Background: a toy robot's head stands ahead of its body, and children lift the robot by it. This piece carries the head from the body. 3,000 a year.

Datum: centre of the chassis top's upper face, x forward.

- The chassis top is 1.5 mm sheet and ends at x = 60. The piece goes under it, on three M4 screws at (56, ±8) and (48, 0). Other 4.2 mm holes there follow an 8 mm grid.
- The head's neck plate is 24.4 mm wide. It bolts to a face that leans 10° forward and crosses the datum plane at x = 83. Its two M4 screws are 10 mm up that face, at y = ±8.
- Load: 20 N up or down at x = 164, with no lasting bend.
- Controller screws hang down at x = 40, y = ±32; keep within y = ±27.

The load sits 108 mm ahead of the front screws and makes 2.2 N m there, so this is a bending part. I make it as one folded angle, 24.4 mm wide to match the neck plate. At the front screws two holes leave 16 mm of width; in 3 mm sheet that gives 24 mm³ and 90 MPa. 5052-H32 yields near 190 MPa and still folds, here over a 4 mm inside radius.

The sheet runs back to x = 28. Under a downward load its heel presses up against the chassis, 28 mm behind the front screws, with about 77 N. A shorter heel would press harder on the thin chassis sheet.

The fold is 80°, which gives the neck its 10° lean. Between the front screws and the fold I leave out the grid holes, because the arm is unsupported there. The upright has two rows of three holes; the lower row takes the neck plate. Laser-cutting and one fold suit 3,000 a year.

The part in CadQuery (millimetres):

```python
"""Neck foot. The origin lies on its outer corner."""

from math import cos, radians, sin, tan
import cadquery as cq

GRID = 8
HOLE = 4.2  # M4 screws and toy-brick pins
MARGIN = 4.2  # from the last hole to the edge
SHEET = 1.5
NECK_X, NOD = 83, 10
NECK_ROW = 10
FOOT_T, FOOT_R = 3, 4
FOOT_HEEL_X, FOOT_SCREWS = (48, 40, 32), [(56, -GRID), (56, GRID), (48, 0)]
FOOT_DROP = (SHEET + FOOT_T) / cos(radians(NOD))  # the neck foot lies under the chassis top


def setback(angle=90, thick=SHEET, radius=SHEET):
    """From the sharp outer corner of a bend to where the sheet is flat again."""
    return (radius + thick) * tan(radians(angle / 2))


def on_upright(along, depth):
    """A point (x, z) of the upright, along it from the outer corner and deep into the sheet."""
    nod = radians(NOD)
    return along * sin(nod) - depth * cos(nod), along * cos(nod) + depth * sin(nod)


half, start, corner = GRID + MARGIN, setback(90 - NOD, FOOT_T, FOOT_R), NECK_X - FOOT_DROP * sin(radians(NOD))
heel = FOOT_HEEL_X[-1] - MARGIN - corner
first_row = FOOT_DROP + NECK_ROW
top = first_row + GRID + MARGIN
holes = sorted({*FOOT_SCREWS, *((x, y) for x in FOOT_HEEL_X for y in (-GRID, 0, GRID))})  # the arm ahead of the screws is solid
upright = cq.Plane(origin=(0, 0, 0), xDir=(0, -1, 0), normal=(-cos(radians(NOD)), 0, sin(radians(NOD))))

# the bent sheet, seen from the side
foot = (
    cq.Workplane("XZ")
    .moveTo(heel, 0)
    .lineTo(-start, 0)
    .tangentArcPoint(on_upright(start, 0), relative=False)
    .lineTo(*on_upright(top, 0))
    .lineTo(*on_upright(top, FOOT_T))
    .lineTo(*on_upright(start, FOOT_T))
    .tangentArcPoint((-start, FOOT_T), relative=False)
    .lineTo(heel, FOOT_T)
    .close()
    .extrude(half, both=True)
)

# rounded corners at both ends
foot = foot.edges("|Z").fillet(2)
foot = foot.faces(">Z").edges("#Y").fillet(2)

# holes in the base, then in the upright
foot = (
    foot.copyWorkplane(cq.Workplane("XY"))
    .pushPoints([(x - corner, y) for x, y in holes])
    .circle(HOLE / 2)
    .cutBlind(FOOT_T)
)
foot = (
    foot.copyWorkplane(cq.Workplane(upright))
    .center(0, first_row + GRID / 2)
    .rarray(GRID, GRID, 3, 2)
    .circle(HOLE / 2)
    .cutBlind(FOOT_T)
)

result = foot
```
